Needed: the lid of a mower's electrical box, which also carries the operating panel. 500 a year.

- Datum: the outer face of the box's front wall, and the underside of its floor. The box is 534 mm wide.
- The side walls' edge is level at 204 mm high until 73 mm back. It then falls at 30 degrees to 151 mm high at 165 mm back, and drops upright to the floor.
- A top flange and a rear lip follow that outline. Both carry 3 mm foam, and so do the side walls' edges between them. It seals when squeezed to 2 mm.
- M6 threads for hand knobs: three in the flange, 17 mm back, and three in the rear lip, 16 mm high, at the middle and 252 mm to each side. Welding may shift them by a few millimetres.
- Panel parts: a 32 mm switch, a 48 × 26 mm gauge, and 12 and 19 mm buttons, read by a standing person.
- A 104 × 76 mm data plate with four 2 mm rivets.
- Rain and dust.

The lid follows the box's outline 2 mm outside it, so the foam is squeezed by a third all along. One 2 mm sheet of DC01, laser cut with two folds, covers top, slope and rear. No joint lies over the electrics.

The controls go in one row on the 30 degree slope, where a standing person sees them. The row is 47 mm down from the fold, near the middle of the 110 mm slope. The cut-outs are 0.2 to 0.4 mm larger than the parts.

The six knob holes are slots of 7 × 12 mm. They run front to back on top and up and down at the rear, the directions in which a welded box shifts the lid's fit. The data plate's rivet holes are 2.1 mm and sit on the upright rear face.

The lower edge reaches 2 mm below the floor, so water drips off clear of the box. Powder coat protects the sheet.

The part in CadQuery (millimetres):

```python
"""Box lid. x points right, y forward and z up. The outer face of the box's front wall is at y = -357,
the underside of its floor at z = 272, and its middle at x = 0."""

import math
import cadquery as cq

SIDES = (-1, 1)  # left, right
COVER_HOLE, LID_SLOT = 7, 12  # for M6, with room for the weldment's scatter
SHEET, SHEET_R = 2, 2  # covers, and their inner bend radius
BOX_FRONT = -357
TOP = 480
BOX_W = 534
BOX_REAR = -526
BOX_FOLD = -431
BOX_LOW = 272
BOX_SLOPE = 30
BOX_KNEE = TOP - (BOX_FOLD - BOX_REAR) * math.tan(math.radians(BOX_SLOPE))
BULKHEAD = BOX_FRONT - SHEET
KNOB_X, KNOB_Y, KNOB_Z = (-252, 0, 252), -374, 288
PANEL_DOWN = 47  # the controls' line, down the slope
SWITCH_X, GAUGE_X, STOP_X, START_X = 72, 131, 184, 222
SWITCH_HOLE, GAUGE_CUT, STOP_D, START_D = 32, (48, 26), 12, 19
DATA_PLATE_AT = (-157, 372)
RIVET_HOLE = 2.1
PLATE_RIVETS = [(a * 48, b * 34) for a in SIDES for b in SIDES]

# the folds' corners, on the outer and inner faces of the sheet
OUTER = [(BOX_FOLD, TOP), (BOX_REAR, BOX_KNEE)]
INNER = [
    (BOX_FOLD + SHEET * math.tan(math.radians(BOX_SLOPE / 2)), TOP - SHEET),
    (BOX_REAR + SHEET, BOX_KNEE - SHEET * math.tan(math.radians((90 - BOX_SLOPE) / 2))),
]


def bends(corners):
    """Selects the edges along the folds at these corners."""
    first, second = [cq.selectors.NearestToPointSelector((0, y, z)) for y, z in corners]
    return first + second


top = cq.Workplane("XY", origin=(0, 0, TOP))
rear = cq.Workplane("XZ", origin=(0, BOX_REAR, 0))
slope = math.radians(BOX_SLOPE)
# the lid's slope, with its origin at the fold
panel = cq.Workplane(cq.Plane((0, BOX_FOLD, TOP), (1, 0, 0), (0, -math.sin(slope), math.cos(slope))))

# folded sheet
lid = (
    cq.Workplane("YZ")
    .polyline(
        [(BULKHEAD, TOP), *OUTER, (BOX_REAR, BOX_LOW - SHEET)]
        + [(BOX_REAR + SHEET, BOX_LOW - SHEET), *INNER[::-1], (BULKHEAD, TOP - SHEET)]
    )
    .close()
    .extrude(BOX_W / 2, both=True)
    .edges(bends(OUTER))
    .fillet(SHEET_R + SHEET)
    .edges(bends(INNER))
    .fillet(SHEET_R)
)

# slots for the knobs
lid = (
    lid.copyWorkplane(top)
    .pushPoints([(x, KNOB_Y) for x in KNOB_X])
    .slot2D(LID_SLOT, COVER_HOLE, 90)
    .cutBlind(-SHEET)
    .copyWorkplane(rear)
    .pushPoints([(x, KNOB_Z) for x in KNOB_X])
    .slot2D(LID_SLOT, COVER_HOLE, 90)
    .cutBlind(-SHEET)
)

# controls
for x, d in ((SWITCH_X, SWITCH_HOLE), (STOP_X, STOP_D), (START_X, START_D)):
    lid = lid.copyWorkplane(panel).pushPoints([(x, -PANEL_DOWN)]).circle(d / 2 + 0.1).cutBlind(-SHEET)
gauge = cq.Sketch().rect(GAUGE_CUT[0] + 0.4, GAUGE_CUT[1] + 0.4).vertices().fillet(0.5)
lid = lid.copyWorkplane(panel).pushPoints([(GAUGE_X, -PANEL_DOWN)]).placeSketch(gauge).cutBlind(-SHEET)

# data plate's rivets
lid = (
    lid.copyWorkplane(rear)
    .pushPoints([(DATA_PLATE_AT[0] + x, DATA_PLATE_AT[1] + z) for x, z in PLATE_RIVETS])
    .circle(RIVET_HOLE / 2)
    .cutBlind(-SHEET)
)

result = lid
```
